- Floor of a 63 kg indoor robot; 60 a year.
- Positions are x/y in mm, from the wheel axle (forward) and the centreline.
- M8 from below: castor studs 158/±125; pivot blocks −83/±93.9, −29/±93.9.
- Up into posts: M8 −114/±88, 36/±88; M4 −217.5/±88, −217.5/±104.
- M4 from above: 169/±18, 87/±18, 127/±66, 193/±70, −137/±86, 59/±86.
- M4 from below: −126/±183.2, −114/±183.2, 98/±175.2, 110/±175.2, 199/±50, 129.6/±185.7, 184/±54, 184/±82, −206/±48, −206/±76, −177/±186, −149/±186.
- Leads with 8 × 5 plugs pass at 158/±78, −176/±82, −122/±162.
- Moving parts: wheels Ø165 × 45 at y ±175, Ø80 brakes inboard; rockers 30 wide at y ±126, x −193 to 28; axles inward to y ±99; lock pins outward to y ±159 at x −164.
- Switching strips, 14 high and 15 deep, stick round the front; outer faces x 223, y ±211.
- Shell inside: x −233.
- Worst load: 65 kg on the front castors, whose wheels trail by 15 and after reversing stand 173 ahead of the axle.

The plate must carry the whole robot and also keep its weight low. I take 15 mm steel, cut by laser, with the small holes drilled in a jig and a powder coat. It weighs about 14 kg, which helps against tipping. The thickness gives the M8 studs full thread and backs the full height of the 14 mm strips on its edge.

The front edge lies at x 208 and the sides at y ±196, so that the 15 mm deep strips end where they should. Each side is cut open for wheel, brake, rocker, axle and lock, with 5 mm or more beside the wheel and the rocker.

That leaves a neck 188 mm wide at the axle. With 65 kg on the front castors it bends with 638 N × 0.173 m = 110 N m, which over 188 × 15² / 6 = 7050 mm³ is 16 MPa.

Screws into the posts get clearance holes, and the rest are tapped. The 12 mm lead holes pass a plug and are countersunk at both ends, so no edge cuts the wires.

The model, in CadQuery:

```python
"""Floor plate."""

import math
import cadquery as cq

WAIST_X = -39
WALL = 3
SHELL_PLAN = (-238, 220, 208, 86, 105)  # rear, front, half width, rear and front corner radius
SHELL_DRAFT = 1.5
BULGE_FRONT = 30
BULGE_Y = 216
SHELL_SCREWS = [(-120, 34), (104, 47)]
SHELL_END = 96  # the two side shells end here, at the dock panel and under the visor
FLOOR_Z = 70
FLOOR_T = 15
POSTS = [(WAIST_X + x, y) for x in (-75, 75) for y in (-88, 88)]
WHEEL_D = 165
WHEEL_W = 45
TRACK = 350
ROCKER_Y = 126
ROCKER_W = 30
PIVOT_X = -56
PIVOT_SCREW_X = 27
PIVOT_BUSH = (20, 16, 24, 2)  # ISO 2795, flanged: outside, length, flange and its thickness
LOCK_X = -164
FRONT_CASTORS, REAR_CASTOR_X = [(158, -125), (158, 125)], -179
BATTERY_X = -39
BATTERY = (220, 140, 96)
FOAM = (40, 16, 2)
STRAP_X = (BATTERY_X - 98, BATTERY_X + 98)
STRAP_SCREW_Y = 86
DRIVER_X = 127
DRIVER_SCREWS = [(0, -66), (0, 66)]
VISOR_CAMERA_X = 184
DROP_SENSORS = {"ahead": ((184, 68), 180, (158, 78)), "astern": ((-206, 62), 0, (-176, 82)), "corner": ((-163, 186), -90, (-122, 162))}
DROP_SCREWS, DROP_WAY_D = [(0, -14), (0, 14)], 12
VISOR_SCREWS = [(193, -70), (193, 70)]
FLOOR_INSET = 12
BOBBIN_INSET = 21  # the bumper's rubber mounts
DOOR_POST_X = SHELL_PLAN[0] + 20.5
DOOR_SCREW_Y = 8
PITCH = {4: 0.7, 8: 1.25}
CLEAR = {4: 4.5, 8: 9}


def slope(angle):
    return math.tan(math.radians(angle))


def level(spots, origin=(0, 0)):
    return [(origin[0] + x, origin[1] + y) for x, y in spots]


def prism(points, height):
    """A prism through corners (x, y) or (x, y, radius)."""
    body = cq.Workplane("XY").polyline([p[:2] for p in points]).close().extrude(height)
    for p in points:
        if len(p) > 2:
            corner = cq.selectors.NearestToPointSelector((p[0], p[1], height / 2))
            body = body.edges(corner).fillet(p[2])
    return body


def shell_side(x, z):
    """The outside of the lower shell's flank."""
    return (BULGE_Y if x < BULGE_FRONT else SHELL_PLAN[2]) - z * slope(SHELL_DRAFT)


BUMPER_SEAT = (-BOBBIN_INSET, 0)  # under the head of a bracket's screw
DROP_AT = [cq.Location((x, side * y, 0), (0, 0, side * turn)) for (x, y), turn, _ in DROP_SENSORS.values() for side in (-1, 1)]
PIVOT_PLAY = 0.2  # along the pin
PIVOT_BLOCK_Y = ROCKER_Y - ROCKER_W - PIVOT_BUSH[3] - PIVOT_PLAY / 2
PIVOT_SCREWS = [(-PIVOT_SCREW_X, 0), (PIVOT_SCREW_X, 0)]
STRAP_SCREWS = [(0, -STRAP_SCREW_Y), (0, STRAP_SCREW_Y)]
BATTERY_STOP_X, BATTERY_STOP_SCREWS = BATTERY_X + BATTERY[0] / 2 + FOAM[2], [(14, -18), (14, 18)]
DOOR_POST_SCREWS = [(DOOR_POST_X, side * SHELL_END + y) for side in (-1, 1) for y in (-DOOR_SCREW_Y, DOOR_SCREW_Y)]
SHELL_BRACKET_SCREWS, UPRIGHT_SCREWS = [(-27, -6), (-27, 6)], [(-15, -18), (-15, 18)]


def facing(x, y, z=0):
    """A place on either flank whose x looks outward."""
    return cq.Location((x, y, z), (0, 0, math.copysign(90, y)))


SHELL_BRACKETS = [facing(x, side * (shell_side(x, FLOOR_Z - 1) - WALL - 1)) for x, _ in SHELL_SCREWS for side in (-1, 1)]
BUMPER_BRACKETS = [
    cq.Location((SHELL_PLAN[1] - SHELL_PLAN[4], side * y, 0), (0, 0, side * turn)) * cq.Location((SHELL_PLAN[4], 0, 0))
    for y, turn in ((50, 0), (SHELL_PLAN[2] - SHELL_PLAN[4], 80))
    for side in (-1, 1)
]


def under(places, spots):
    """The spots of each place, in plan."""
    return [(at * cq.Location((x, y, 0))).toTuple()[0][:2] for at in places for x, y in spots]


# the plate, with the holes for wires countersunk at both ends
rear, front, half, rear_r, front_r = SHELL_PLAN[0] + FLOOR_INSET, *(v - FLOOR_INSET for v in SHELL_PLAN[1:])
wire_ways = [(x, side * y) for _, _, (x, y) in DROP_SENSORS.values() for side in (-1, 1)]
plate = (
    prism([(rear, -half, rear_r), (front, -half, front_r), (front, half, front_r), (rear, half, rear_r)], FLOOR_T)
    .faces(">Z")
    .workplane()
    .pushPoints(wire_ways)
    .hole(DROP_WAY_D)
    .edges(cq.selectors.RadiusNthSelector(0))
    .chamfer(1.5)
)

# room for wheel, brake, axle, rocker and its lock
wheel, inner, slot, tail = WHEEL_D / 2 + 10, TRACK / 2 - WHEEL_W / 2 - 5, ROCKER_Y - ROCKER_W / 2 - 5, REAR_CASTOR_X - 22
lock = [(LOCK_X - 16, inner, 4), (LOCK_X - 16, inner + 15, 6), (LOCK_X + 18, inner + 15, 6), (LOCK_X + 18, inner, 4)]
notch = [
    (wheel, 220), (wheel, inner, 6), (49, inner, 4), (49, slot, 6), (17, slot, 3), (17, 94, 6),
    (-17, 94, 6), (-17, slot, 3), (tail, slot, 6), (tail, inner, 6), *lock, (-wheel, inner, 4), (-wheel, 220),
]
for side in (-1, 1):
    plate = plate.cut(prism([(p[0], side * p[1], *p[2:]) for p in notch], FLOOR_T))

# through holes: M8 threads, then clearance for M4 and M8
m8 = FRONT_CASTORS + [p for side in (-1, 1) for p in level(PIVOT_SCREWS, (PIVOT_X, side * PIVOT_BLOCK_Y))]
for spots, d in ((m8, 8), (DOOR_POST_SCREWS, CLEAR[4]), (POSTS, CLEAR[8])):
    plate = plate.faces(">Z").workplane(origin=(0, 0, FLOOR_T)).pushPoints(spots).hole(d)

# blind M4 threads, 8 deep, from above and from below
m4_above = (
    level(UPRIGHT_SCREWS, (VISOR_CAMERA_X, 0))
    + level(DRIVER_SCREWS, (DRIVER_X, 0))
    + VISOR_SCREWS
    + level(BATTERY_STOP_SCREWS, (BATTERY_STOP_X, 0))
    + [p for x in STRAP_X for p in level(STRAP_SCREWS, (x, 0))]
)
m4_below = under(SHELL_BRACKETS, SHELL_BRACKET_SCREWS) + under(BUMPER_BRACKETS, [BUMPER_SEAT]) + under(DROP_AT, DROP_SCREWS)
r, depth = (4 - PITCH[4]) / 2, 8 + 3 * PITCH[4]
drill_up = (
    cq.Workplane("XZ")
    .polyline([(0, -0.5), (2, -0.5), (2, 8), (r, 8), (r, depth), (0, depth + 0.6 * r)])
    .close()
    .revolve(360, (0, 0, 0), (0, 1, 0))
)
drill_down = drill_up.rotate((0, 0, 0), (1, 0, 0), 180).translate((0, 0, FLOOR_T))
for spots, drill in ((m4_above, drill_down.val()), (m4_below, drill_up.val())):
    plate = plate.cut(cq.Workplane("XY").pushPoints(spots).eachpoint(lambda loc: drill.moved(loc)))

result = plate
```
